Underside of a palm-sized drone, holding its cell. Origin on the floor under the middle, x to the tail, y right, z up, mm.
- Frame's underside: z = 17.6, with locating slots 1.2 x 2.7 at (-29.85, 0), long in y, and (-0.5, 9.87), long in x.
- Four 1.4 x 10 screws rise at (±6, ±15) into pilots from z = 21.8 to 27.1.
- Cell: 31.5 x 18 x 6, swelling to 6.6; 5.9 g. It comes out tailward by hand, stays in through a 1 m fall, and needs air but no dents.
- Right rear duct: wall of radius 16.75 round (26.5, 26.5), above z = 18.7.
- A 3 mm infrared lamp at (-23.3, 0), flange at z = 13.9, shines down. Its light must not reach the receiver hanging at (-15, 1.7) down to z = 7.4. A second, flat receiver at (-14.2, -3.1), z = 18.6, looks straight down.
- Clear view for a receiver at (0.3, -13.3), z = 13; finger room at a plug at (0, 16.2).
- Nothing below z = 5.
- 200,000 yearly.

Toolless cell changes call for a springy latch, so I mould the cover in ABS with 0.9 mm walls and the latch as part of it. The bay is 32.1 x 18.6 x 6.6 mm, with a flared mouth at the tail. Ten slots 1 mm wide let air in and are too narrow for a finger to dent the pouch.

The latch is an arm in the right wall, 18.3 mm from root to hook. It thins from 1.8 to 1.3 mm close to the root, so the bending spreads along it. The hook is 1.7 mm high. A lug meets the duct's wall once the hook has moved about 2.1 mm, which limits the strain, taken as a plain 1.3 mm cantilever, to about 1.5 x 1.3 x 2.1 / 18.3² = 1.2 %.

At the nose a keel holds the lamp in a 3.1 mm tube, and a wall parts it from the receivers' room, which is open below. Under that wall only the tube shades the hanging receiver, so it runs down to z = 8.5, 1.2 mm past the lamp's tip, which lies 4.2 mm below its flange. The lamp's direct light then leaves at least 31° below level and passes about 1.4 mm under the receiver's end. From a mouth at z = 9.5, only 0.2 mm past the tip, it would leave as little as 7° below level and reach the receiver's lowest 1.6 mm. Two tongues enter the frame's slots. Of the four screw towers, three stop at z = 15.5, clear of the side receiver's view and of fingers at the plug.

The part in build123d (millimetres):

```python
"""Belly cover."""

from functools import cache
from math import atan2, cos, degrees, hypot, radians, sin, tan
from build123d import *

ROTOR = 26.5  # each rotor axis from the middle, in x and in y
CORNERS = [(-1, -1), (-1, 1), (1, 1), (1, -1)]  # front left, front right, rear right, rear left
DRAFT = 1
FINE_DRAFT = 0.75
LEAD_IN = 0.3
PP_WALL = 0.75
ABS_WALL = 0.9
INSIDE_R = 0.4  # the mouldings' inside corners
BELL_Z = 19.9
BELLY_Z = 17.6
FLOOR_Z = BELLY_Z + PP_WALL
BODY_SCREWS = [(6 * sx, 15 * sy) for sx, sy in CORNERS]
SCREW_CLEAR = 1.7
NOSE_WELL = (-18.3, -11.9, -5.4, 5)
SHIELD_BORE = 3.1
DOWN_X = -23.3
DOWN_Z = 13.9
CELL, CELL_BOARD_L, CELL_X, CELL_SWELL, CELL_PLAY = (28, 18, 6), 3.5, 4, 0.6, 0.3  # the 601828 pouch, with its protection board behind it
CELL_Z, CELL_END_X = BELLY_Z - CELL_SWELL - CELL[2], CELL_X + CELL[0] / 2 + CELL_BOARD_L
BAY_FRONT, BAY_REAR = CELL_X - CELL[0] / 2 - CELL_PLAY, CELL_END_X + CELL_PLAY
BAY_HALF = CELL[1] / 2 + CELL_PLAY
MOUTH_L, MOUTH_FLARE, MOUTH_SLOPE = 2, 1, 5  # the funnel that leads the cell in
KEEL_X, KEEL_W, KEEL_Z, KEEL_EDGE = -30.3, 12, 12, 0.4
EYE_D, EYE_Z = 4.9, 8.5  # the downward emitter's tube, which runs on past the lamp's tip to keep its light off the hanging receiver
TOWER_D, TOWER_BORE, WEB_T = 4.8, 2.9, 1.1  # the screw towers
TOWER_ZS = [KEEL_Z, 15.5, 15.5, 15.5]  # three are short, for fingers at the power plug and for the receiver's view
LATCH_ROOT_X, LATCH_ROOT_T, LATCH_END_T, LATCH_SLIT, LATCH_BLEND = 3.5, 1.8, 1.3, 2.2, 6  # a tapered arm in the bay's right wall
LATCH_TAPER, SLIT_END_X = 3.5, 0  # the arm thins close behind its root, and the slit runs on past the root, so that the arm bends and not the floor
SLIT_PAD, SLIT_PAD_RAMP = (9, 4.4, 0.9), 2.5  # under the floor round the slit's end
HOOK_H, HOOK_L, HOOK_CREST, THUMB_Z = 1.7, 4.5, 0.6, 7
LUG_X, LUG_L, LUG_FLAT, LUG_SLOPE = 17.7, 1.5, 1.2, 36  # the lug whose flat stops the open latch on the duct's wall
VENT, VENT_X, VENT_COUNT, VENT_PITCH = (1, 11), 4, 10, 2.5
TONGUE_W, TONGUE_X = 2.4, -0.5  # two tongues locate the belly cover in the frame
UP = (Align.CENTER, Align.CENTER, Align.MIN)


def lean(height, angle=DRAFT):
    """How far a drafted wall moves over a height."""
    return height * tan(radians(angle))


def polar(radius, angle):
    return Vector(radius * cos(radians(angle)), radius * sin(radians(angle)))


def turned(*points):
    """A solid of revolution about z, from its half section (radius, height)."""
    with BuildPart() as solid:
        with BuildSketch(Plane.XZ):
            Polygon(*points, align=None)
        revolve(axis=Axis.Z)
    return solid.part


def peg(d, z0, z1, draft=DRAFT):
    """A round peg, d across at z0, that narrows toward z1."""
    return turned((0, z0), (d / 2, z0), (d / 2 - lean(abs(z1 - z0), draft), z1), (0, z1))


def prism(plane, points, half):
    """A polygon drawn on a plane and extruded to both sides."""
    with BuildPart() as solid:
        with BuildSketch(plane):
            Polygon(*points, align=None)
        extrude(amount=half, both=True)
    return solid.part


def block(x0, x1, y0, y1, z0, z1, draft=0):
    """A block of the given plan at z0 that narrows toward z1."""
    with BuildPart() as solid:
        with BuildSketch(Plane.XY.offset(z0)):
            with Locations(((x0 + x1) / 2, (y0 + y1) / 2)):
                Rectangle(x1 - x0, y1 - y0)
        extrude(amount=z1 - z0, taper=draft)
    return solid.part


def rounded_room(room, mouth_z):
    """A room to be cut from a moulding, with every edge rounded but those of its mouth."""
    with BuildPart() as rounded:
        add(room)
        fillet([edge for edge in rounded.edges() if abs(edge.center().Z - mouth_z) > INSIDE_R], INSIDE_R)
    return rounded.part


BAY_Z = CELL_Z - ABS_WALL
SCREW_SEAT_Z = BELLY_Z - ABS_WALL
BAY_SIDE = BAY_HALF + lean(BELLY_Z - CELL_Z)  # inside, at the rim
TONGUES = [Location((KEEL_X + ABS_WALL / 2, 0)), Location((TONGUE_X, BAY_SIDE + ABS_WALL / 2), 90)]
LATCH_TIP_X = BAY_REAR + HOOK_L
LUG_CORNER = Vector(LUG_X, BAY_SIDE + LATCH_END_T)


@cache
def latch_room():
    """The round-ended slit that frees the latch from the floor, and all that lies inboard of its hook and ramp."""
    face = BAY_HALF - lean(CELL_Z - THUMB_Z)
    edge, crest, clear = face - LATCH_SLIT, face - HOOK_H, face - HOOK_H - 2 * ABS_WALL
    ramp = Vector(HOOK_L - HOOK_CREST, HOOK_H + MOUTH_FLARE)
    beyond = Vector(BAY_REAR + HOOK_CREST, crest) + ramp * 1.2
    with BuildPart() as room:
        with BuildSketch(Plane.XY.offset(THUMB_Z)) as plan:
            Polygon((SLIT_END_X, face), (SLIT_END_X, edge), (BAY_REAR - HOOK_L, edge), (BAY_REAR - 1, clear), (beyond.X, clear), beyond,
                    (BAY_REAR + HOOK_CREST, crest), (BAY_REAR, crest), (BAY_REAR, face), align=None)
            fillet(plan.vertices().group_by(Axis.X)[0], 1)
        extrude(amount=BELLY_Z - THUMB_Z, taper=-DRAFT)
    return room.part


def latch():
    """The arm with its hook, before latch_room() shapes the inside. Its end hangs below the cell as a tab, which a thumb pushes outward, clear of the cell's way."""
    back, tip = BAY_SIDE + LATCH_END_T, BAY_SIDE + MOUTH_FLARE + ABS_WALL + 0.1
    start, inside = LATCH_ROOT_X - LATCH_BLEND, BAY_HALF - HOOK_H - ABS_WALL / 2
    below = [(start - 1, BAY_Z), (start - 1, 0), (BAY_REAR - HOOK_L / 2, 0), (BAY_REAR - HOOK_L / 2, THUMB_Z), (BAY_REAR - HOOK_L, BAY_Z)]
    with BuildPart() as arm:
        with BuildSketch(Plane.XY.offset(BELLY_Z)):
            Polygon((start, BAY_HALF - LEAD_IN), (BAY_REAR - LEAD_IN, BAY_HALF - LEAD_IN), (BAY_REAR - LEAD_IN, inside), (LATCH_TIP_X, inside), (LATCH_TIP_X, tip), (LATCH_TIP_X - HOOK_L / 3, back),
                    (LATCH_ROOT_X + LATCH_TAPER, back), (LATCH_ROOT_X, BAY_SIDE + LATCH_ROOT_T), (start, BAY_SIDE + ABS_WALL), align=None)
        extrude(amount=THUMB_Z - BELLY_Z, taper=DRAFT)
        add(prism(Plane.XZ, below, ROTOR), mode=Mode.SUBTRACT)
        with BuildSketch(Plane.XY.offset(BELLY_Z)):
            flat = LUG_CORNER + polar(LUG_FLAT, -LUG_SLOPE)
            Polygon((LUG_X - LUG_L, BAY_SIDE), (flat.X, BAY_SIDE), flat, LUG_CORNER, (LUG_X - LUG_L, back), align=None)
        extrude(amount=BELL_Z + LEAD_IN - BELLY_Z, taper=FINE_DRAFT)
    return arm.part


def slit_pad():
    """A pad with ramped ends, flush with the bay's right wall. It carries the floor's free edge, and the cell on it, in a hard landing."""
    (length, width, thick), side = SLIT_PAD, BAY_HALF + ABS_WALL
    front, rear, low = LATCH_ROOT_X - length, LATCH_ROOT_X, BAY_Z - thick
    outline = [(front, CELL_Z), (front, BAY_Z), (front + SLIT_PAD_RAMP, low), (rear - SLIT_PAD_RAMP, low), (rear, BAY_Z), (rear, CELL_Z)]
    with BuildPart() as pad:
        add(block(front - 1, rear + 1, side - width, side, CELL_Z, low, DRAFT))
        add(prism(Plane.XZ, outline, ROTOR), mode=Mode.INTERSECT)
    return pad.part


def mouth(wall=0):
    """The funnel at the bay's tail, which flares down and to the left; with a wall, its outside."""
    low, side, top, way = CELL_Z - wall, BAY_SIDE + wall, BELLY_Z + 2 * MOUTH_FLARE, Vector(MOUTH_L, -MOUTH_FLARE, -MOUTH_FLARE)
    with BuildPart() as funnel:
        with BuildSketch(Plane.YZ.offset(BAY_REAR)):
            Polygon((lean(BELLY_Z - low) - side, low), (BAY_HALF, low), (BAY_HALF, top), (lean(BELLY_Z - top) - side, top), align=None)
        extrude(amount=way.length, dir=way.normalized())
        split(bisect_by=Plane.XY.offset(BELLY_Z), keep=Keep.BOTTOM)
        split(bisect_by=Plane.XZ.offset(HOOK_H + ABS_WALL - BAY_HALF), keep=Keep.TOP)
    return funnel.part


@cache
def belly_rooms():
    """The cell's bay with its mouth and sloping left corner, and the keel's two rooms. A wall parts the downward emitter's from the receivers', which is open below."""
    half, wall_x, end = KEEL_W / 2 - ABS_WALL, NOSE_WELL[0], BAY_REAR + MOUTH_L
    with BuildPart() as bay:
        add(rounded_room(block(BAY_FRONT, end, -BAY_HALF, BAY_HALF, CELL_Z, BELLY_Z, -DRAFT), BELLY_Z))
        split(bisect_by=Plane.YZ.offset(BAY_REAR), keep=Keep.BOTTOM)
    corner = prism(Plane.XZ.offset(BAY_HALF), [(end - MOUTH_SLOPE, BELLY_Z), (end + 1, BELLY_Z - MOUTH_SLOPE - 1), (end + 1, BELLY_Z)], MOUTH_SLOPE)
    emitter_room = block(KEEL_X + ABS_WALL, wall_x - ABS_WALL, -half, half, BELLY_Z, KEEL_Z + ABS_WALL, DRAFT)
    receiver_room = block(wall_x, BAY_FRONT - ABS_WALL - lean(BELLY_Z - CELL_Z), -half, half, BELLY_Z, KEEL_Z, DRAFT)
    return [bay.part, mouth(), corner, latch_room(), rounded_room(emitter_room, BELLY_Z), receiver_room]


@cache
def eye_bore():
    r = SHIELD_BORE / 2
    top = r + lean(DOWN_Z - EYE_Z, FINE_DRAFT)
    return turned((0, EYE_Z), (r, EYE_Z), (top, DOWN_Z - LEAD_IN), (top + LEAD_IN / 2, DOWN_Z), (0, DOWN_Z)).moved(Location((DOWN_X, 0, 0)))


def tower_web(length, tower_z, wall_z):
    """A gusset along +x, which laps over the end of a screw tower at tower_z and runs down to wall_z on the bay's wall."""
    with BuildPart() as web:
        add(block(0, length, -WEB_T / 2, WEB_T / 2, BELLY_Z, wall_z, FINE_DRAFT))
        add(prism(Plane.XZ, [(-1, tower_z), (TOWER_BORE / 2, tower_z), (length - ABS_WALL, wall_z), (length - ABS_WALL, 0), (-1, 0)], WEB_T), mode=Mode.SUBTRACT)
    return web.part


@cache
def make_belly_cover():
    outside = ABS_WALL + lean(BELLY_Z - CELL_Z)
    with BuildPart() as keel:
        add(block(KEEL_X, BAY_FRONT, -KEEL_W / 2, KEEL_W / 2, BELLY_Z, KEEL_Z, DRAFT))
        fillet([edge for edge in keel.edges() if edge.center().Z < BELLY_Z - 0.1 and edge.center().X < BAY_FRONT - 1], KEEL_EDGE)
    with BuildPart() as belly:
        add(block(BAY_FRONT - outside, BAY_REAR + 1, -BAY_HALF - outside, BAY_HALF + outside, BELLY_Z, BAY_Z, DRAFT))
        fillet([edge for edge in belly.edges() if edge.center().Z < BELLY_Z - 0.1 and edge.center().X < BAY_REAR - 1], ABS_WALL)
        split(bisect_by=Plane.YZ.offset(BAY_REAR), keep=Keep.BOTTOM)
        add(mouth(ABS_WALL * hypot(MOUTH_L, MOUTH_FLARE) / MOUTH_L))
        add(latch())
        add(slit_pad())
        add(keel.part)
        for (sx, sy), (x, y), end in zip(CORNERS, BODY_SCREWS, TOWER_ZS):  # a screw tower and its web, which at the rear right meets the wall ahead of the latch
            web = Vector(LATCH_ROOT_X - LATCH_BLEND / 2 if sx + sy == 2 else x, sy * BAY_HALF) - Vector(x, y)
            with Locations((x, y)):
                add(tower_web(web.length, end, KEEL_Z), rotation=(0, 0, degrees(atan2(web.Y, web.X))))
                add(peg(TOWER_D, BELLY_Z, end, FINE_DRAFT))
                add(peg(TOWER_BORE, SCREW_SEAT_Z, end - 1, -FINE_DRAFT), mode=Mode.SUBTRACT)
                Cylinder(SCREW_CLEAR / 2, BELLY_Z, align=UP, mode=Mode.SUBTRACT)
        for room in belly_rooms():
            add(room, mode=Mode.SUBTRACT)
        with Locations((DOWN_X, 0)):
            add(peg(EYE_D, KEEL_Z, EYE_Z))
            add(peg(EYE_D, KEEL_Z + ABS_WALL, DOWN_Z))
        add(eye_bore(), mode=Mode.SUBTRACT)
        with BuildSketch(Plane.XY.offset(BAY_Z)):
            with Locations((VENT_X, 0)):
                with GridLocations(VENT_PITCH, 0, VENT_COUNT, 1):
                    SlotOverall(VENT[1], VENT[0], rotation=90)
        extrude(amount=ABS_WALL, mode=Mode.SUBTRACT)
        with Locations(*TONGUES):
            add(block(-ABS_WALL / 2, ABS_WALL / 2, -TONGUE_W / 2, TONGUE_W / 2, BELLY_Z, FLOOR_Z, 5))
    return belly.part


result = make_belly_cover()
```
